Under a spraying drone, a cross member joins each pair of legs and carries one side of the liquid tank. 400 are needed a year.

Positions from the member's middle, along its length:
- Each end enters a fitting on a leg. The fitting's bore is 12.2 mm, from 78.1 mm out to a floor at 97.1 mm. A level M3 screw crosses it at 87.1 mm.
- Two upright M4 screws at ±54 mm hold the tank's bosses, which rest on top of the member.
- Rubber rings, 5 mm wide with an 11.8 mm hole, sit at ±38 mm and also bear the tank.
- Load: 59 N downward on each half, with a full tank in a sharp climb.
- Pesticide drips and rinse water reach it.

Bores and rings fix a round outside of 12 mm, so wall and material remain. The upright tank screws are the weak place, because their holes cut the top and bottom of the section, where bending is greatest.

With a 1.5 mm wall, the section at such a hole keeps a modulus of about 60 mm³. Counting the span from the fittings' cross screws, 33 mm away, the stress is 59 × 33 / 60 = 32 MPa. Aluminium 6061-T6 carries that easily.

The tube is sawn to 193.6 mm, which leaves 0.3 mm before each fitting's floor, so the fittings set the legs' distance by their screws. Two 3.2 mm holes cross it level and two 4.5 mm holes upright, all through both walls and drilled in a jig. It is anodised against drips.

The part in FreeCAD (millimetres):

```python
"""Bar. It runs along z from one end at the origin, so its middle is at BAR_L / 2; x is upright and y level."""

import math
import FreeCAD as App
import Part
from FreeCAD import Vector

CLEAR = {2: 2.4, 3: 3.4, 4: 4.5, 5: 5.3}
PEG_HOLE = 3.2
ARM_STEP = 60
LEG_ALONG = 159
LEG_ASIDE = 33
LEG_X = LEG_ALONG * math.cos(math.radians(ARM_STEP)) + LEG_ASIDE * math.sin(math.radians(ARM_STEP))
BAR_D = 12
BAR_WALL = 1.5
TEE_FLOOR = 11
TEE_SCREW = 21
BAR_L = 2 * (LEG_X - TEE_FLOOR) - 0.6
BOSS_X = 54
SIGNS = (1, -1)


def tube(d, wall, length):
    outer = Part.makeCylinder(d / 2, length)
    inner = Part.makeCylinder(d / 2 - wall, length)
    return outer.cut(inner)


BAR_HOLES = [BAR_L / 2 + s * (LEG_X - TEE_SCREW) for s in SIGNS]
BAR_TANK_HOLES = [BAR_L / 2 + s * BOSS_X for s in SIGNS]

bar = tube(BAR_D, BAR_WALL, BAR_L)
for z in BAR_HOLES:
    bar = bar.cut(Part.makeCylinder(PEG_HOLE / 2, 2 * BAR_D, Vector(0, -BAR_D, z), Vector(0, 1, 0)))
for z in BAR_TANK_HOLES:
    bar = bar.cut(Part.makeCylinder(CLEAR[4] / 2, 2 * BAR_D, Vector(-BAR_D, 0, z), Vector(1, 0, 0)))

result = bar
Part.show(result)
```
